We need 100 a year of the straight member between the shoulder and elbow of a small robot arm that carries 0.75 kg. Distances count from the shoulder axis: a fork's flat web, 29 mm wide and 4 thick, ends at 34 mm and has two 5.5 mm holes, 20 apart along the direction of the joint axes; at the far end a plastic cradle for the elbow motors clasps the member from both sides, with M5 screws at 270 and 285 mm, which reach 9 mm into its sides, and a stop at 296. Bending about the joint axes reaches 12.9 N·m at the shoulder, the cradle must never slide off even if its screws loosen, cables are tied along the member, and when parked it lies in a notch 41 mm wide.

Standard 20 × 40 slotted profile in 6063 gives this member without tooling: the end cores take threads, and the side slots take nuts for the cradle. It lies flat, 40 mm along the joint axes, because on edge it would overhang the 29 mm web; flat, its two cores also meet the web's holes.

Flat is the weaker way, but bending is small: 12,900 N·mm × 10 mm / 13,300 mm⁴ is about 10 MPa. The two end screws sit 10 mm from the edge that the beam tips over, so each pulls 645 N at most. The cores are tapped M5, 14 mm deep.

The length is 262 mm, sawn square. In each narrow side, at 236 and 251 mm from the fork's end, a 5.3 mm hole goes 10 mm deep, on through the slot's floor. The tips of the cradle's screws stand in these holes, so a loose screw still can't slide along the slot.

The part in CadQuery (millimetres):

```python
"""Upper beam. z = 0 is its end on the fork, 34 from the shoulder axis; y runs along the joint axes."""

import cadquery as cq

BEAM_SLEEVE_HOLE, PRESS = 10, 0.05  # for the metal sleeves round the cradle's screws; the beam takes only their bore
BEAM_SLEEVE = dict(shank=BEAM_SLEEVE_HOLE + PRESS, bore=5.3, length=4.5, flange=11.5, edge=0.15)
THICK = 4
BEAM_H, BEAM_W, BEAM_CORNER, BEAM_CORE, BEAM_TAP = 20, 40, 1.5, 4.2, 14
BEAM_SLOT = dict(mouth=6, lip=1.8, wide=11, side=3.4, deep=6.1, floor=5.6)
BEAM_VOID = ((2.7, 8.2), (2.7, 6), (6.1, 2.7))  # one quarter of the middle chamber
UPPER_BEAM_END = 296
KEY_HOLE_DEEP = 10  # the cradle's screws reach on into holes in the slots' floors, so that it can't slide off
FORK_REACH = 30
FORK_FACE = FORK_REACH + THICK
CRADLE_SCREWS = (270, 285)


def both_sides(half):
    """Completes an outline from its half at positive u."""
    return [*half, *[(-u, v) for u, v in reversed(half)]]


SIDES = (1, -1)
BEAM_CORES = [(0, s * BEAM_W / 4) for s in SIDES]


def slot_cut(slot, length):
    """A T-slot in a face at v = 0, with the metal below."""
    mouth, wide = slot["mouth"] / 2, slot["wide"] / 2
    half = [(slot["floor"] / 2, -slot["deep"]), (wide, -slot["side"]), (wide, -slot["lip"]), (mouth, -slot["lip"]), (mouth, 1)]
    return cq.Workplane("XY").polyline(both_sides(half)).close().extrude(length)


def beam(length):
    void = both_sides([*[(x, -y) for y, x in reversed(BEAM_VOID)], *[(x, y) for y, x in BEAM_VOID]])
    body = (
        cq.Workplane("XY")
        .rect(BEAM_H, BEAM_W)
        .extrude(length)
        .edges("|Z")
        .fillet(BEAM_CORNER)
    )
    body = body.cut(cq.Workplane("XY").polyline(void).close().extrude(length))
    body = body.cut(cq.Workplane("XY").pushPoints(BEAM_CORES).circle(BEAM_CORE / 2).extrude(length))

    slot = slot_cut(BEAM_SLOT, length)
    faces = [(s * BEAM_H / 2, y, -90 * s) for s in SIDES for _, y in BEAM_CORES] + [(0, s * BEAM_W / 2, 90 - 90 * s) for s in SIDES]
    for x, y, angle in faces:
        body = body.cut(slot.rotate((0, 0, 0), (0, 0, 1), angle).translate((x, y, 0)))
    return body


length = UPPER_BEAM_END - FORK_FACE
screws = CRADLE_SCREWS

bar = beam(length)
bar = bar.cut(cq.Workplane("XY").pushPoints(BEAM_CORES).circle(5 / 2).extrude(BEAM_TAP))  # M5, for the fork
for s in SIDES:
    bar = bar.cut(
        cq.Workplane("XZ", origin=(0, s * BEAM_W / 2, 0))
        .pushPoints([(0, z - FORK_FACE) for z in screws])
        .circle(BEAM_SLEEVE["bore"] / 2)
        .extrude(s * KEY_HOLE_DEEP)
    )

result = bar
```
